Busbars are bolted to a battery cell, whose poles end in flat, soft aluminium faces. A foot on each pole holds the stud and passes the current. Datum: the pole's top face.
- Pole: Ø17.5 mm, with a central socket Ø11.4 × 1.7 mm deep. The foot is laser welded to it from above on a Ø14 mm circle, with 4047 filler against hot cracks; the weld may go at most 2 mm deep.
- Stud: M6, 15 mm long overall, with a knurled head Ø9.25 × 1.6 mm, pressed in from below. It must not turn or pull through.
- Busbar 2 mm thick with a 6.4 mm hole, and a nut 6 mm high, on a flat seat above the pole.
- Nut torque 6 N·m, pull or push 700 N, 157 A continuous.
- Two per cell: 20 million a year.

Clamping force picks the alloy. At 6 N·m the stud pulls with about 6 / (0.2 × 0.006) = 5.0 kN, and its head bears on 32 mm² of the foot. That is 156 MPa, above the yield of soft aluminium but well within 6061-T6.

A spigot, Ø11.2 × 1.5 mm, centres the foot in the pole's socket. The stud's head sits in a Ø9 mm counterbore there, so its knurl bites by 0.125 mm a side and the contact face stays free for current.

The rim is Ø15.5 mm and 1.2 mm thick at its edge. It rises to 2 mm at the boss and is about 1.5 mm at the weld circle, which a 2 mm deep weld gets through.

The Ø11 mm boss puts the seat 3.5 mm up and leaves 10 mm of stud for bar and nut. Round the 6.1 mm bore it has 66 mm², 2.4 A/mm². All steps are round, so the foot is cold formed and then pierced.

CAD program (FreeCAD, mm):

```python
"""Stud foot."""

import FreeCAD as App
import Part
from FreeCAD import Vector

EDGE = 0.2
FOOT_D, FOOT_RIM, FOOT_ROOT, SEAT_D, FOOT_H = 15.5, 1.2, 2, 11, 3.5
SPIGOT_D = 11.2
SPIGOT_H = 1.5
FOOT_BORE = 6.1
STUD_HEAD_D = 9
STUD_HEAD_H = 1.6

# Half section as (radius, height), with the chamfers of both end rims
section = [
    (0, -SPIGOT_H),
    (SPIGOT_D / 2 - EDGE, -SPIGOT_H),
    (SPIGOT_D / 2, -SPIGOT_H + EDGE),
    (SPIGOT_D / 2, 0),
    (FOOT_D / 2, 0),
    (FOOT_D / 2, FOOT_RIM),
    (SEAT_D / 2, FOOT_ROOT),
    (SEAT_D / 2, FOOT_H - EDGE),
    (SEAT_D / 2 - EDGE, FOOT_H),
    (0, FOOT_H),
]
points = [Vector(r, 0, z) for r, z in section]
profile = Part.Face(Part.makePolygon(points + [points[0]]))
foot = profile.revolve(Vector(0, 0, 0), Vector(0, 0, 1), 360)

# Bore right through, with the stud head sunk into the spigot end
base = Vector(0, 0, -SPIGOT_H)
bore = Part.makeCylinder(FOOT_BORE / 2, SPIGOT_H + FOOT_H, base)
head = Part.makeCylinder(STUD_HEAD_D / 2, STUD_HEAD_H, base)
foot = foot.cut(bore).cut(head)

result = foot
Part.show(result)
```
